Under a servo motor lies a well with two inductive angle sensors. The motor's magnets are 32 mm above the well's floor, and their stray field would disturb the readings. This part keeps it out.

- Well: 174 diameter; its floor, which faces down, is the datum. The floor is open inside 141.
- The sensors' carrier, a ring 144 to 174, is bolted up to the floor by six M4 screws on a 163 circle, the first at 30°. A 3 mm dowel at 180° on that circle locates it.
- A shaft tube of 99 turns in the middle. A collar of 112 on it turns 2.5 below the floor. Over the floor's opening, the heads of twelve M5 screws on a 108 circle turn with the shaft, 1 mm above the floor's level.
- Indoors, dry. 1,500 a year.

The field has to be caught between motor and sensors, so I close the well's roof with a flat ring of mild steel, DC01, which draws the stray flux into itself. It is laser cut, deburred and zinc plated against rust.

It lies between the floor and the sensors' carrier, and the carrier's own screws clamp it. At 1.5 thick it leaves 1 mm over the turning collar, and as it lies flat against the floor, it stays 1 mm under the turning screw heads. The bore of 104 comes within 2.5 of the shaft tube, so little of the roof stays open.

This plate sets the carrier's height by its thickness, but locates nothing sideways. Its outside of 172.8 is loose in the well, the six screw holes are 4.5, and the dowel passes through a hole of 3.4. The carrier can then find its centre and its angle on the well and the dowel alone.

The model, in build123d:

```python
"""Flux shield. Z = 0 is its underside, 1.5 below the well's floor, and Z points up to the floor."""

from math import cos, radians, sin
from build123d import *

CLEARANCE = {2.5: 2.9, 3: 3.4, 4: 4.5, 5: 5.5, 8: 9}
WELL_D = 174
WELL_SCREWS = (6, 163, 30, 4)
SEAT_DOWEL = (1, 163, 180, 3)
SHIELD_T, SHIELD_D, SHIELD_BORE = 1.5, WELL_D - 1.2, 104


def polar(radius, angle):
    return radius * cos(radians(angle)), radius * sin(radians(angle))


def spots(circle):
    count, diameter, first, _ = circle
    return [polar(diameter / 2, first + 360 * k / count) for k in range(count)]


with BuildPart() as shield:
    with BuildSketch():
        Circle(SHIELD_D / 2)
        Circle(SHIELD_BORE / 2, mode=Mode.SUBTRACT)
        with Locations(*spots(WELL_SCREWS)):
            Circle(CLEARANCE[4] / 2, mode=Mode.SUBTRACT)
        with Locations(*spots(SEAT_DOWEL)):
            Circle(CLEARANCE[SEAT_DOWEL[3]] / 2, mode=Mode.SUBTRACT)
    extrude(amount=SHIELD_T)

result = shield.part
```
